- Keeps apart the outer rings of two back-to-back angular contact bearings in a robot's rolling forearm, and sets their play.
- Both rings are 85 mm outside, in one bore of 84.96 mm. Their end faces are free from 78.3 mm diameter outward.
- The inner rings are held 50 mm apart by a step on the shaft, which is 64 mm across here. For no play on the bench, the outer gap must be 0.02 mm less.
- An M8 set screw with a 90° cone point comes in through the tube, 25.3 mm from the rear ring. It must push spacer and rings forward, against the tube's shoulder, and hold them there.
- Preload through the spacer: about 1.5 kN.
- Grease, up to 30 K of warming.
- One per robot, 400 robots a year.

Length is the one size that counts: 49.98 mm, with both end faces ground. The rest is turned from C45, whose stiffness and expansion match the bearing rings.

Outside it measures 84.8 mm, loose in the bore, so it slides in and centres nothing. Inside it is 79 mm, so it touches only the outer rings. At 1.5 kN over 746 mm² it is stressed by just 2 MPa.

The cone point works in a V-groove, 2.8 mm deep, round the middle. The groove lies 0.3 mm behind the screw's axis, so the cone bears on the front flank and drives the spacer forward. Being a full ring, it needs no lining up. Over a 79 mm bore this groove would leave less than 0.1 mm, so a rib, 16 mm long and 74 mm inside, backs it and leaves 2.6 mm. The rib still clears the 64 mm shaft by 5 mm.

The part in CadQuery (millimetres):

```python
"""Ring spacer of axis 4. z runs forward from the seat of the axis's reducer; the rear ring's front face lies at z = 53."""

import cadquery as cq

LEAD_IN = 0.5
TUBE_BEARINGS = {"rear": dict(size=(65, 85, 10), z=43), "front": dict(size=(60, 85, 13), z=103)}
RING_SPACER = dict(d=84.8, bore=79, rib=(74, 16), groove=3, short=0.02)

SPACER_ENDS = TUBE_BEARINGS["rear"]["z"] + TUBE_BEARINGS["rear"]["size"][2], TUBE_BEARINGS["front"]["z"]

s, middle = RING_SPACER, sum(SPACER_ENDS) / 2
rear, front = SPACER_ENDS[0] + s["short"], SPACER_ENDS[1]
r, bore = s["d"] / 2, s["bore"] / 2
rib_r, rib = s["rib"][0] / 2, s["rib"][1] / 2
groove = s["groove"]

# half section of (radius, height)
spacer = (
    cq.Workplane("XZ")
    .polyline([
        (bore, rear), (r, rear),
        (r, middle - groove), (r - groove, middle), (r, middle + groove),
        (r, front), (bore, front),
        (bore, middle + rib + 2), (rib_r, middle + rib), (rib_r, middle - rib), (bore, middle - rib - 2),
    ])
    .close()
    .revolve(360, (0, 0), (0, 1))
)

# round at the bottom of the groove
spacer = spacer.edges(
    cq.selectors.BoxSelector(
        (-r, -r, middle - 0.1), (r, r, middle + 0.1), boundingbox=True
    )
).fillet(0.4)

# lead-ins at the outer rims
spacer = spacer.faces("<Z or >Z").edges(cq.selectors.RadiusNthSelector(-1)).chamfer(LEAD_IN)

result = spacer
```
